The job is to turn a gearbox's 39 Nm stall torque into pull on a helical rack, 125 mm of travel a turn, with no play on the shaft when the axis reverses. Taking the face of the collar it seats against as datum, the 20 h6 shaft reaches 24 mm in, with a 6 mm key standing 2.5 mm proud over the first 20 mm and an M6 thread in its end, while the rack, 20 mm wide, lies between 32.5 and 52.5 mm; its teeth are right-handed, normal module 1.25, 20° pressure angle, 19.53° helix. The rack answers with 1,950 N of pull, 750 N of parting force and 690 N of thrust in dusty air; a mounting plate with a 45 mm hole must pass over the part afterwards, and 3,000 are made a year.

125 mm a turn at this module and helix is 30 teeth, left-handed, on a 39.8 mm pitch circle. The 42.3 mm tips pass the 45 mm hole.

The shaft stops short of the rack, so the part is 55 mm long: a 34 mm hub grips the shaft, and 24.5 mm of teeth stand in front and overlap the rack on both sides. Under the teeth a 26 mm recess gives room for an end screw and washer.

Play is removed by a press fit: the bore is ground to 19.96 mm for the 19.99 mm shaft. It is estimated to hold 120 Nm of torque and 160 Nm of rocking; stall asks 39 and about 70. A keyway and a radial M6 set screw are the reserve.

C45 is turned, hobbed on its own bore and induction-hardened at the teeth only, which leaves the hub tough. The teeth are thinned 0.06 mm for running play, and their ends are chamfered.

The part in FreeCAD (millimetres):

```python
"""Pinion. z runs from its free, toothed end to the hub's end at z = 55, which seats on the collar: a point at z lies 55 - z from the collar's face."""

import math
import FreeCAD as App
import Part
from FreeCAD import Vector

LEAD_IN = 0.5
PRESSURE_ANGLE = 20
SHAFT_D = 20
KEY_W = 6
KEY_ROOF = 2.8
RACK_MODULE, HELIX, PINION_TEETH, PINION_BACKLASH = 1.25, 19.53, 30, 0.06
PINION_PITCH_D = RACK_MODULE * PINION_TEETH / math.cos(math.radians(HELIX))
PINION_D = PINION_PITCH_D + 2 * RACK_MODULE
PINION_W = 24.5
PINION_L = 55
HUB_D = 34
TOOTH_CHAMFER, HUB_CHAMFER = 0.8, 1
PINION_RECESS_D, PINION_RECESS = 26, 30.5
PINION_PRESS = 0.03  # the hub is warmed and drawn on; the fit alone holds 120 Nm of torque and 160 Nm of rocking
SET_SCREW_FROM_HUB_END = 15
SET_SCREW_SINK_D = 7.2


def polar(radius, angle):
    return radius * math.cos(math.radians(angle)), radius * math.sin(math.radians(angle))


def lean(height, angle):
    return height * math.tan(math.radians(angle))


def section(*contour, angle=0):
    """Half section of a round piece, for revolving about z. The seam of the revolved faces lies at this angle."""
    points = [Vector(*polar(d / 2, angle), z) for d, z in contour]
    return Part.Face(Part.makePolygon(points + points[:1]))


def revolve(face):
    return face.revolve(Vector(0, 0, 0), Vector(0, 0, 1), 360)


def flank(teeth, module, thinning, inner, outer, helix=0, steps=4):
    """(radius, angle from the tooth's middle) up one involute flank, between two heights in modules."""
    stretch = 1 / math.cos(math.radians(helix))
    pitch = module * stretch * teeth / 2
    pressure = math.atan(math.tan(math.radians(PRESSURE_ANGLE)) * stretch)
    base = pitch * math.cos(pressure)
    half = math.pi / (2 * teeth) - thinning / (2 * pitch) + math.tan(pressure) - pressure
    root, tip = pitch - inner * module, pitch + outer * module
    start = max(root, base)
    radii = [root] * (root < base) + [start + (tip - start) * k / steps for k in range(steps + 1)]
    rolls = [math.acos(min(base / r, 1)) for r in radii]
    return [(r, math.degrees(half - math.tan(a) + a)) for r, a in zip(radii, rolls)]


def spline(points):
    curve = Part.BSplineCurve()
    curve.interpolate(points)
    return curve.toShape()


def gear_outline(teeth, side):
    """A wheel with one tooth centred on +x."""
    edges = []
    for k in range(teeth):
        middle = 360 / teeth * k
        up = [Vector(*polar(r, middle - a), 0) for r, a in side]
        down = [Vector(*polar(r, middle + a), 0) for r, a in side[::-1]]
        after = Vector(*polar(side[0][0], middle + 360 / teeth - side[0][1]), 0)
        edges += [spline(up), Part.LineSegment(up[-1], down[0]).toShape(),
                  spline(down), Part.LineSegment(down[-1], after).toShape()]
    return Part.Wire(edges)


SHAFT_GROUND_D = SHAFT_D - 0.01  # h6
PINION_BORE = SHAFT_GROUND_D - PINION_PRESS  # S6
SET_SCREW_Z = PINION_L - SET_SCREW_FROM_HUB_END


def keyway(play=0):
    """The hub's keyway to DIN 6885, on +x; without play it is JS9."""
    width = KEY_W + play
    return Part.makeBox(SHAFT_D / 2 + KEY_ROOF, width, PINION_L, Vector(0, -width / 2, 0))


outline = gear_outline(PINION_TEETH, flank(PINION_TEETH, RACK_MODULE, PINION_BACKLASH, 1.25, 1, HELIX))
twist = -math.degrees(lean(PINION_W, HELIX) / (PINION_PITCH_D / 2))  # left hand

spine = Part.makePolygon([Vector(0, 0, 0), Vector(0, 0, PINION_W)])
guide = Part.Wire(Part.makeHelix(360 / abs(twist) * PINION_W, PINION_W, 1, 0, True).Edges)
sweep = Part.BRepOffsetAPI.MakePipeShell(spine)
sweep.setAuxiliarySpine(guide, True, 0)
sweep.add(outline)
sweep.build()
sweep.makeSolid()
pinion = sweep.shape()

# seam in a tooth gap, so that each tooth's chamfer stays whole
for end, way in ((0, 1), (PINION_W, -1)):
    pinion = pinion.cut(revolve(section((PINION_D - 4 * TOOTH_CHAMFER, end - way * TOOTH_CHAMFER),
                                        (PINION_D + 2 * TOOTH_CHAMFER, end - way * TOOTH_CHAMFER),
                                        (PINION_D + 2 * TOOTH_CHAMFER, end + way * 2 * TOOTH_CHAMFER),
                                        angle=180 / PINION_TEETH)))

pinion = pinion.fuse(revolve(section((0, PINION_W), (HUB_D + 2 * LEAD_IN, PINION_W), (HUB_D, PINION_W + LEAD_IN),
                                     (HUB_D, PINION_L - HUB_CHAMFER), (HUB_D - 2 * HUB_CHAMFER, PINION_L), (0, PINION_L))))

# seam in the keyway's corner, which just cuts into the recess's wall
pinion = pinion.cut(revolve(section((0, 0), (PINION_RECESS_D, 0), (PINION_RECESS_D, PINION_RECESS), (PINION_BORE, PINION_RECESS),
                                    (PINION_BORE, PINION_L - LEAD_IN), (PINION_BORE + 2 * LEAD_IN, PINION_L), (0, PINION_L),
                                    angle=12)))
pinion = pinion.cut(keyway())

# countersunk at 90 degrees; the tool starts 1 mm outside the hub
screw_start, inward = Vector(0, HUB_D / 2 + 1, SET_SCREW_Z), Vector(0, -1, 0)
sink = Part.makeCone(SET_SCREW_SINK_D / 2 + 1, 0, SET_SCREW_SINK_D / 2 + 1, screw_start, inward)
set_screw = Part.makeCylinder(6 / 2, HUB_D / 2 + 1, screw_start, inward).fuse(sink)
pinion = pinion.cut(set_screw)

result = pinion
Part.show(result)
```
